Please design the pinion that takes a servomotor's torque into the wrist drive of a robot.

Measure from the motor's flange toward the gears.
- Motor: keyed socket, 20 mm bore, mouth at 4 mm, 32 deep, for a 6 x 6 x 25 key.
- Driven wheel: 69 teeth, module 1.5, 20° spur, between 32 and 45 mm, on an axis 78 mm away.
- Neighbours: another wheel comes within 13.5 mm of this axis from 47 mm on; a third, from 17 to 30 mm, comes within 28.5 mm of it.
- Fitting: the pinion enters with the motor through a 66 mm hole.

Torque is 10.5 N m continuous and 23 peak, with speeds up to about 4100 rpm in both directions, in an oil bath. 1,500 a year.

Centre distance and module settle the tooth count: 2 × 78 / 1.5 - 69 = 35. The tip diameter is 55.5, which passes the 66 mm hole.

The teeth are 14 mm wide, half a millimetre beyond the wheel on each side, so small axial errors don't cost contact. They end at 45.5 and so clear the next wheel by 1.5.

Pinion, stem and shank are one piece of 16MnCr5, turned, hobbed and case-hardened for the flanks. The stem is Ø24, which makes a shoulder against the motor shaft. At peak the tooth force is about 930 N, 34.5 mm out from that shoulder, and bends the stem with 24 MPa.

The shank is ground to 20.012 for a light press fit, and set with retaining compound so that the key doesn't work loose under reversals. It stops 1 mm short of the socket's floor, so that the shoulder seats first.

CAD program (build123d, mm):

```python
"""A5 pinion. z = 0 is the motor's flange and the gears lie toward -Z, so the brief's distances are negative here."""

import math
from typing import NamedTuple
from build123d import *

PLUGGED = 0.012  # interference of a keyed shank in a motor (k6); it is set with retaining compound
KEY_DEPTH = {4: 2.5, 5: 3, 6: 3.5, 10: 5}  # DIN 6885, in the shaft
PRESSURE_ANGLE, BACKLASH = math.radians(20), 0.08  # each tooth is thinned by the backlash


def polar(r, angle, centre=(0, 0)):
    return centre[0] + r * math.cos(math.radians(angle)), centre[1] + r * math.sin(math.radians(angle))


def corners(x, y):
    return [(x, y), (-x, y), (-x, -y), (x, -y)]


def outline(points):
    """A closed polygon; a third number rounds that corner."""
    with BuildSketch() as sketch:
        Polygon(*[p[:2] for p in points], align=None)
        for p in points:
            if len(p) > 2:
                fillet(sketch.vertices().sort_by_distance((*p[:2], 0))[0], p[2])
    face = sketch.sketch.face()
    return face if face.normal_at().Z > 0 else -face


def belt(*circles):
    """The outline of a belt round circles (x, y, r), given anticlockwise."""
    pairs = list(zip(circles, circles[1:] + circles[:1]))
    turns = [math.degrees(math.atan2(b[1] - a[1], b[0] - a[0]) - math.acos((a[2] - b[2]) / math.dist(a[:2], b[:2]))) for a, b in pairs]
    with BuildSketch() as sketch:
        with BuildLine():
            for (a, b), before, turn in zip(pairs, turns[-1:] + turns[:-1], turns):
                CenterArc(a[:2], a[2], before, (turn - before) % 360)
                Line(polar(a[2], turn, a), polar(b[2], turn, b))
        make_face()
    return sketch.sketch.face()


def prism(face, low, high, at=Plane.XY):
    return Solid.extrude(at.offset(low) * face, at.z_dir * (high - low))


def slab(x0, x1, y0, y1, r=0):
    return outline([(x, y, r) if r else (x, y) for x, y in ((x0, y0), (x1, y0), (x1, y1), (x0, y1))])


class Pocket(NamedTuple):
    """A flat or a pocket of any outline, cleared from over above its plane to depth below it."""
    at: Plane
    face: Face
    depth: float = 0
    over: float = 0

    def cutters(self):
        return [prism(self.face, -self.depth, self.over + 0.01, self.at)]


def keyway(key, d, z):
    """The seat of a parallel key (width, height, length) on the +X side of a shaft of diameter d, about height z."""
    width, height, length = key
    return Pocket(Plane((d / 2, 0, z), x_dir=(0, 0, 1), z_dir=(1, 0, 0)), belt((length / 2 - width / 2, 0, width / 2), (width / 2 - length / 2, 0, width / 2)), KEY_DEPTH[width], 0.5)


def hub_slot(key, bore, low, high):
    """The keyway in a hub, on its +X side."""
    return prism(slab(0, hub_reach(key, bore), -key[0] / 2, key[0] / 2), low, high)


def hub_reach(key, bore):
    return bore / 2 + key[1] - KEY_DEPTH[key[0]] + 0.3


class Round(NamedTuple):
    """A turned piece along Z from start: outside and bore are steps of (diameter, the height where it ends)."""
    start: float
    outside: list
    bore: list = []
    edge: float = 0.5

    def side(self, steps, way):
        """The points along one side, with every outer corner chamfered; way is 1 outside and -1 in the bore."""
        points, low = [], self.start
        for k, (d, high) in enumerate(steps):
            r = d / 2
            drops = (max(0, way * (d - steps[j][0]) / 2) if 0 <= j < len(steps) else math.inf for j in (k - 1, k + 1))
            before, after = ((drop if drop < self.edge + 0.45 else self.edge) * (d > 0) for drop in drops)
            points += [(r - way * before, low), (r, low + before), (r, high - after), (r - way * after, high)]
            low = high
        return [p for k, p in enumerate(points) if k == 0 or math.dist(p, points[k - 1]) > 1e-6]

    @property
    def end(self):
        return self.outside[-1][1]

    def section(self):
        return Plane.XZ * outline(self.side(self.outside, 1) + self.side(self.bore or [(0, self.end)], -1)[::-1])


class Teeth(NamedTuple):
    """Involute spur teeth between two heights, 20 degrees, with a tooth on +X."""
    module: float
    count: int
    low: float
    high: float

    @property
    def tip(self):
        return self.module * (self.count + 2)

    def apart(self, other):
        return self.module * (self.count + other.count) / 2

    def ratio(self, follower):
        return -self.count / follower.count

    def half_angle(self, r):
        """Half a tooth's thickness at a radius, in degrees."""
        involute = lambda a: math.tan(a) - a
        base = self.module * self.count / 2 * math.cos(PRESSURE_ANGLE)
        return math.degrees((math.pi / 2 - BACKLASH / self.module) / self.count + involute(PRESSURE_ANGLE) - involute(math.acos(min(1, base / r))))

    def face(self, beyond=0):
        """The toothed outline; beyond lets the flanks run on past the tips."""
        root, tip = self.module * (self.count / 2 - 1.25), self.tip / 2 + beyond
        foot = max(root, self.module * self.count / 2 * math.cos(PRESSURE_ANGLE))
        foot = foot if foot > root + 0.1 else root
        step, edges = 360 / self.count, []
        for k in range(self.count):
            spot = lambda r, way: polar(r, k * step + way * self.half_angle(r))
            for way in (-1, 1):
                edges.append(Edge.make_three_point_arc(spot(foot, way), spot((foot + tip) / 2, way), spot(tip, way)))
                edges += [Edge.make_line(spot(root, way), spot(foot, way))] if foot > root else []
            edges.append(Edge.make_three_point_arc(spot(tip, -1), polar(tip, k * step), spot(tip, 1)))
            edges.append(Edge.make_three_point_arc(spot(root, 1), polar(root, (k + 0.5) * step), polar(root, (k + 1) * step - self.half_angle(root))))
        face = Face(Wire(edges))
        return face if face.normal_at().Z > 0 else -face

    def cutters(self):
        return [prism(Face(Wire.make_circle(self.tip / 2 + 2), [self.face(0.05).outer_wire()]), self.low, self.high)]

    @property
    def socket_bore(self):
        return self.module * (self.count - 1.6)

    def socket(self):
        """The corners of the broached socket that takes these teeth as a spline; its flanks are straight."""
        m, r = self.module, self.module * self.count / 2
        return [polar(r + h * m, 360 * k / self.count + way * math.degrees(m * (math.pi / 4 - h * math.tan(PRESSURE_ANGLE)) / r))
                for k in range(self.count) for way, h in ((-1, -1), (-1, 1.2), (1, 1.2), (1, -1))]


def machine(*features):
    """Cuts the features from the piece that is being built."""
    add([cutter for feature in features for cutter in feature.cutters()], mode=Mode.SUBTRACT)


KEY_6 = (6, 6, 25)


class Motor(NamedTuple):
    name: str
    side: float
    length: float
    pilot: float
    bolt_at: float
    bolt: int
    flange: float
    shaft: float
    socket: float
    socket_depth: float
    key: tuple

    @property
    def bolts(self):
        return corners(self.bolt_at, self.bolt_at)

    def level(self, share):
        return round(share * self.length)

    def plugs(self):
        """Power plug and resolver plug, side by side on the +X face; each looks along -Y."""
        return [Pos(0.46 * self.side, 0, self.level(share)) for share in (0.58, 0.76)]


WRIST_MOTOR = Motor("AC servomotor 3.8 kW, 10.5 N m, 6000 rpm, 400 V, 9.5 A, with 22 N m brake and resolver", 115, 175, 66, 46, 8, 10, 30, 20, 32, KEY_6)
SPIGOT = 4  # length of a motor's pilot
WRIST_MODULE, WHEEL_WIDTH = 1.5, 13
CASE_DEPTH = 59
PLATE_T = 15
A4_LEVEL, A5_LEVEL, A6_LEVEL = 14, 29, 44
MOTOR_LEVEL = CASE_DEPTH + PLATE_T
A4_PINION_TEETH, A5_PINION_TEETH, A6_PINION_TEETH = (Teeth(WRIST_MODULE, count, low - MOTOR_LEVEL - 0.5, low + WHEEL_WIDTH - MOTOR_LEVEL + 0.5) for count, low in ((20, A4_LEVEL), (35, A5_LEVEL), (40, A6_LEVEL)))


class Shaft(NamedTuple):
    """A turned piece with what is cut into it afterwards."""
    blank: Round
    teeth: Teeth = None
    keys: tuple = ()  # keyways on its outside
    slot: tuple = ()  # a keyway in its bore: key, bore, from, to
    ground: tuple = ()  # the diameters that are ground
    grooves: tuple = ()
    socket: tuple = ()  # a broached socket: its corners, from, to
    land: tuple = ()  # where a lip seal runs, hardened by induction: diameter, from, to


def pinion(motor, teeth, stem):
    """A pinion on its stem, with a keyed shank for the motor's socket; z = 0 is the motor's flange."""
    shank, end = motor.socket + PLUGGED, motor.socket_depth - SPIGOT - 1
    return Shaft(Round(teeth.low, [(teeth.tip, teeth.high), *stem, (shank, end)]), teeth, (keyway(motor.key, motor.socket, (end - SPIGOT) / 2),), ground=(shank,))


A4_PINION, A5_PINION, A6_PINION = (pinion(WRIST_MOTOR, teeth, [(24, -SPIGOT)]) for teeth in (A4_PINION_TEETH, A5_PINION_TEETH, A6_PINION_TEETH))
shaft = A5_PINION

with BuildPart() as piece:
    revolve(shaft.blank.section(), Axis.Z)
    if shaft.slot:
        add(hub_slot(*shaft.slot), mode=Mode.SUBTRACT)
    if shaft.socket:
        add(prism(outline(shaft.socket[0]), *shaft.socket[1:]), mode=Mode.SUBTRACT)
    if shaft.teeth or shaft.keys or shaft.grooves:
        machine(*[shaft.teeth] * bool(shaft.teeth), *shaft.keys, *shaft.grooves)

result = piece.part
```
